- Lid of an octagonal electronics head, at about 1.6 m height.
- Datum: the lid's lower edge, which rests through foam tape on a shell 570 mm across flats.
- Fixing: M4 screws into eight pillars, 270 mm from the centre at the corners. The pillars' tops are 39 mm above datum.
- Two radio aerials (868 MHz) inside reach 32 mm above datum and must work through the lid.
- Live boards lie below, so the material must be self-extinguishing.
- Spilled liquid should run off, and nobody should be tempted to put things down on it.
- Reflected UV-C, daily disinfectant.
- Taken off at every lamp change by one person.
- 150 a year.

The aerials rule out metal, and 150 lids a year do not justify an injection mould. I vacuum form flame-retardant ABS, drill it, and paint it because UV-C attacks bare ABS. Forming stretches the sheet to 1.4 times its area, so I start from 4 mm to end near the 3 mm drawn, on average. A male tool keeps the inner sizes.

The tray is 42 mm high at the screws, so its inner face rests on the pillars at 39 mm. At the edge it is 2 mm lower, and still clears the aerials by 5 mm. Its sides have 3° of draft to release from the tool, and the corners are rounded by 10 mm so that the sheet can follow them.

On top stands a wedge, 350 mm square. It rises from 11 to 31 mm above its foot, a slope of 3.3°, so liquid runs off it. Its folds also stiffen the wide, flat sheet. Its sides have 8° of draft.

The border round the wedge is about half of the top. On a level border a spill would stand and could seep in past the screws, over the live boards. So the border falls 5 mm outward, at 3° along the wedge's sides and 10° off its corners; only a strip about 4 mm wide at the wedge's foot is level. The pillars and screws need a level seat, so a land 14 mm across stands up to 1 mm out of the slope round each hole, and liquid runs round it. Each screw has a sealing washer 12 mm across, stainless steel with a bonded EPDM ring.

The lid's shape does not keep things off: the border is a shelf up to 100 mm wide, and even on the wedge a cup stays put, since most things slide only at 10° or more. The top is at eye level, where writing on it can hardly be read, so I paint "Put nothing on top" on four of the lid's sides, in letters 15 mm high. A notice warns people but does not stop them, so this need is met only in part.

The eight holes are 5.5 mm for M4 screws, which leaves room for the spread of a formed part.

CAD program (CadQuery, mm):

```python
"""Cap."""

from math import cos, radians, sin, tan
import cadquery as cq

CLEAR = {3: 3.4, 4: 4.5, 5: 5.5, 6: 6.6, 8: 9}  # ISO 273 medium
SQUARE = (0, 90, 180, 270)  # directions of four sides of the octagon, in degrees
DIAGONAL = (45, 135, 225, 315)  # directions of the four sides between them
HEAD_SCREW_R = 270
LID_A, LID_H, LID_T, LID_DRAFT, LID_EDGE_R, LID_CORNER_R = 285, 42, 3, 3, 6, 10
WEDGE, WEDGE_H, WEDGE_SLOPE, WEDGE_DRAFT, WEDGE_CORNER_R = 350, 24, 3.3, 8, 10
BORDER = (276, 114.3, -2), (180, 172, 3)  # it falls from the wedge's foot (second) to the edge: half width, half side, height from the lands
LAND_D = 14  # level round each screw, for the pillar below and a 12 mm sealing washer above

PILLARS = [
    (HEAD_SCREW_R * cos(radians(a + 22.5)), HEAD_SCREW_R * sin(radians(a + 22.5)))
    for a in SQUARE + DIAGONAL
]


def octagon(x, y):
    """The corners of an octagon of half width x, whose sides across the axes have half length y."""
    return [(x, -y), (x, y), (y, x), (-y, x), (-x, y), (-x, -y), (-y, -x), (y, -x)]


def cap_form(inset):
    """The cap's solid form, so far under its outer skin. Its wedge slopes down toward +x."""
    top, side = LID_H - inset, WEDGE - 2 * inset * tan(radians(45 - WEDGE_DRAFT / 2))

    above_slope = (
        cq.Workplane(origin=(0, 0, top + WEDGE_H))
        .transformed(rotate=(0, WEDGE_SLOPE, 0))
        .box(2 * WEDGE, 2 * WEDGE, 2 * WEDGE_H, centered=(True, True, False))
    )
    wedge = (
        cq.Workplane(origin=(0, 0, top))
        .rect(side, side)
        .extrude(2 * WEDGE_H, taper=WEDGE_DRAFT)
        .cut(above_slope)
    )
    wedge = wedge.edges().sort(lambda e: e.Length())[:4].fillet(WEDGE_CORNER_R - inset)
    wedge = wedge.faces(">Z").edges().fillet(LID_EDGE_R - inset)

    outlines = [
        cq.Wire.makePolygon([cq.Vector(px, py, top + z) for px, py in octagon(x, y)], close=True)
        for x, y, z in BORDER
    ]
    border = cq.Solid.makeLoft(outlines, True)

    apothem = LID_A - inset
    form = (
        cq.Workplane()
        .polyline(octagon(apothem, apothem * tan(radians(22.5))))
        .close()
        .extrude(LID_H, taper=LID_DRAFT)
        .intersect(
            cq.Workplane().box(3 * LID_A, 3 * LID_A, top + BORDER[0][2], centered=(True, True, False))
        )
    )
    form = form.edges().sort(lambda e: e.Length())[:8].fillet(LID_CORNER_R - inset)
    form = form.faces(">Z").edges().fillet(LID_EDGE_R - inset)
    form = form.union(border).union(wedge)

    # the wedge's foot
    foot = top + BORDER[1][2]
    form = form.edges(
        cq.selectors.BoxSelector(
            (-WEDGE / 2, -WEDGE / 2, foot - 1), (WEDGE / 2, WEDGE / 2, foot + 1), boundingbox=True
        )
    ).fillet(2 + inset)

    lands = cq.Workplane(origin=(0, 0, top)).pushPoints(PILLARS).circle(LAND_D / 2).extrude(-LID_T)
    return form.union(lands)


screw_holes = cq.Workplane().pushPoints(PILLARS).circle(CLEAR[5] / 2).extrude(2 * LID_H)

result = cap_form(0).cut(cap_form(LID_T)).cut(screw_holes)
```
